Here is the housing of a rotary switch handle on a cabinet door. Heights are from the door's outer face, positions from the handle's axis.

It stands on a plate 68 x 68, 3 thick, and is held from behind by four 3.9 tapping screws on a 55 x 55 pattern. Inside turns a disc of radius 30 with its top at 10. The lever's round neck, 18 across, comes out in the middle, and the lever's underside runs at 29.5.

A ball of 5 mm with a spring 4.8 across and 12 long must press on the disc at (19, 19). A padlock catch, 18 wide and 2 thick, slides out toward -y on the plate, then steps up to lie at 23.5 to 25.5. At OFF, lever and pushed-in catch offer 7 mm holes at (0, -48), and the housing must lock to them.

With the padlock on, someone may force the lever with 11.25 N·m. Indoors, flame-retardant, 3,000 a year.

The housing guides the lever, holds the ball and gives the padlock something fixed. That is one injection moulding in flame-retardant PA6-GF30, with 1° draft on its walls.

It is a box 69 mm square, from the plate up to 29 mm, so the lever clears it by 0.5. The walls are 2 to 3 mm thick and the top is 3. An 18.6 mm hole in the top gives the lever's neck 0.3 mm all round.

The top runs out to an ear 18 mm wide with a 7 mm hole at 48 mm. A forced lever loads it with 11.25 / 0.048 = 234 N. At the housing's edge, 13.5 mm away, that is 234 x 13.5 / 162 mm³ = 20 MPa. A slot low in the wall, 18.6 x 2.3, lets the catch out.

Four long bosses take the screws from behind, so nothing can be undone from outside. A fifth boss at (19, 19) ends 0.5 mm above the disc, and its bore guides ball and spring.

The part in CadQuery (millimetres):

```python
"""Handle cover."""

import cadquery as cq

HANDLE_PITCH = 55
HANDLE_SIZE = 68
SKIN = 3
HANDLE_H = 29
HANDLE_ROOM = 64
LEVER_HUB = 18
HANDLE_NECK = HANDLE_H - SKIN
PADLOCK_R, PADLOCK_D, HASP_W = 48, 7, 18
CATCH_T = 2
DISC_Z = 7
BALL_D = 5
DETENT = (19, 19)
PLAY = 0.3


def level(z):
    return cq.Workplane("XY", origin=(0, 0, z))


def downward(z):
    return cq.Workplane(cq.Plane(origin=(0, 0, z), xDir=(1, 0, 0), normal=(0, 0, -1)))


def rounded_square(size, radius):
    return cq.Sketch().rect(size, size).vertices().fillet(radius)


def cone(bottom_radius, top_radius, height):
    """A cone that hangs down from its origin."""
    return cq.Solid.makeCone(bottom_radius, top_radius, height, pnt=cq.Vector(0, 0, -height))


deep = HANDLE_NECK - SKIN
top = rounded_square(HANDLE_SIZE + 1, 7)

room = level(SKIN).placeSketch(rounded_square(HANDLE_ROOM, 4.5)).extrude(deep, taper=1)
walls = downward(HANDLE_NECK).placeSketch(top).extrude(deep, taper=1).cut(room)

padlock_ear = (
    level(HANDLE_NECK)
    .center(0, -30)
    .slot2D(2 * (PADLOCK_R - 30) + HASP_W, HASP_W, 90)
    .extrude(SKIN)
)
plate = (
    level(HANDLE_NECK)
    .placeSketch(top)
    .extrude(SKIN)
    .union(padlock_ear)
    .pushPoints([(0, -PADLOCK_R)])
    .circle(PADLOCK_D / 2)
    .cutBlind(SKIN)
    .pushPoints([(0, 0)])
    .circle(LEVER_HUB / 2 + PLAY)
    .cutBlind(SKIN)
)

hasp_slot = (
    level(SKIN)
    .center(0, -HANDLE_SIZE / 2)
    .box(HASP_W + 2 * PLAY, 10, CATCH_T + PLAY, centered=(True, True, False))
)

# screwed from inside the door
screws = level(HANDLE_NECK).rarray(HANDLE_PITCH, HANDLE_PITCH, 2, 2)
# for the ball and its spring
detent = level(HANDLE_NECK).pushPoints([DETENT])
detent_h = deep - DISC_Z - 0.5

result = (
    walls.union(plate)
    .cut(hasp_slot)
    .union(screws.eachpoint(cone(5, 5.3, deep)))
    .cut(screws.eachpoint(cone(1.7, 1.49, deep)))
    .union(detent.eachpoint(cone(4.4, 4.6, detent_h)))
    .cut(detent.eachpoint(cone(BALL_D / 2 + 0.2, BALL_D / 2 + 0.06, detent_h)))
)
```
